Job: make a potentiometer's shaft follow the output of a micro servo with no angular play, while leaving it free endwise. Play here shows up directly as hunting at the horn.

Heights are from the output shaft's lower end, z up. The key sits in a bore in that end, 2.9 mm across and 3 mm deep; from its floor a 2.05 mm hole runs on up to the horn screw's thread. The potentiometer shaft enters from below. It is 1.3 mm round, with two flats 1.0 mm apart from z 0.77 to its end at z 2.87.

Just below, at z -0.08, is the end of a brass pinion that turns at a different speed. When a buyer pushes the horn on, 30 N passes between the output and that pinion, and the key is what touches it. Thin grease is present. 500,000 a year.

Two opposite jobs share 3 mm of length: hold fast in the output, and spring on the potentiometer's flats. I split them. The lower 1.3 mm is a collar of 2.94 mm, pressed 0.04 mm tight into the bore. Above it a 2.6 mm tube stands 0.15 mm clear all round and can flex.

Inside, a round 1.40 mm bore leads up two ramps to flats 0.95 mm apart. They grip the 1.0 mm shaft by 0.05 mm, so there is no play, yet the shaft can still slide between them.

Acetal suits this: it springs back, and it slides well on brass. That matters because the lower face is also the thrust washer for the 30 N push. The key is injection moulded. The collar's diameter is held to -0.02/+0.05 mm, since a wider band could leave it loose.

The round bore allows for that band. At the upper limit the collar is 0.09 mm tight, and pressing it in closes the bore by about as much. A 1.35 mm bore would shrink to 1.26 mm, clamp the 1.3 mm shaft and stop it sliding. So the round bore is 1.40 mm, held to 0/+0.07 mm, which leaves 1.31 mm at worst.

The model, in build123d:

```python
"""Sensor key."""

from build123d import *

SMALL_LEAD_IN = 0.15
KEY_PLAY = 0.1  # round the shaft, before the collar is pressed in, which takes up to 0.09 of it; the bore is held to 0/+0.07
PRESS = 0.04
KEY_D, KEY_COLLAR, KEY_TUBE_D, KEY_LONG, KEY_RAMP, KEY_GRIP = 2.9, 1.3, 2.6, 3, 0.4, 0.05
POT_SHAFT_D = 1.3
POT_FLATS = 1.0
UP = (Align.CENTER, Align.CENTER, Align.MIN)


def rim_at(part, z):
    """The edges that lie level at height z."""
    return part.edges().filter_by(lambda edge: all(abs((edge @ t).Z - z) < 1e-4 for t in (0, 0.5, 1)))


def mouth(bore, z, way, size=SMALL_LEAD_IN, x=0):
    """The lead-in of a bore that runs from z upward (way 1) or downward (-1)."""
    with BuildPart() as cone:
        with Locations(Plane((x, 0, z), z_dir=(0, 0, way))):
            Cone(bore / 2 + size, bore / 2 - size, 2 * size, align=UP)
    return cone.part


bore_r, flat = (POT_SHAFT_D + KEY_PLAY) / 2, (POT_FLATS - KEY_GRIP) / 2
with BuildPart() as key:
    Cylinder((KEY_D + PRESS) / 2, KEY_COLLAR, align=UP)
    chamfer(rim_at(key, KEY_COLLAR), SMALL_LEAD_IN)
    Cylinder(KEY_TUBE_D / 2, KEY_LONG, align=UP)
    # A round bore leads up two ramps to the flats
    with BuildPart(mode=Mode.SUBTRACT):
        with BuildSketch(Plane.XZ):
            wall = [(bore_r + 0.05, 0), (bore_r + 0.05, KEY_COLLAR - KEY_RAMP / 2), (flat, KEY_COLLAR + KEY_RAMP), (flat, KEY_LONG)]
            Polygon(*wall, *[(-x, z) for x, z in reversed(wall)], align=None)
        extrude(amount=KEY_D, both=True)
        Cylinder(bore_r, KEY_LONG, align=UP, mode=Mode.INTERSECT)
    add(mouth(2 * bore_r, 0, 1), mode=Mode.SUBTRACT)

result = key.part
```
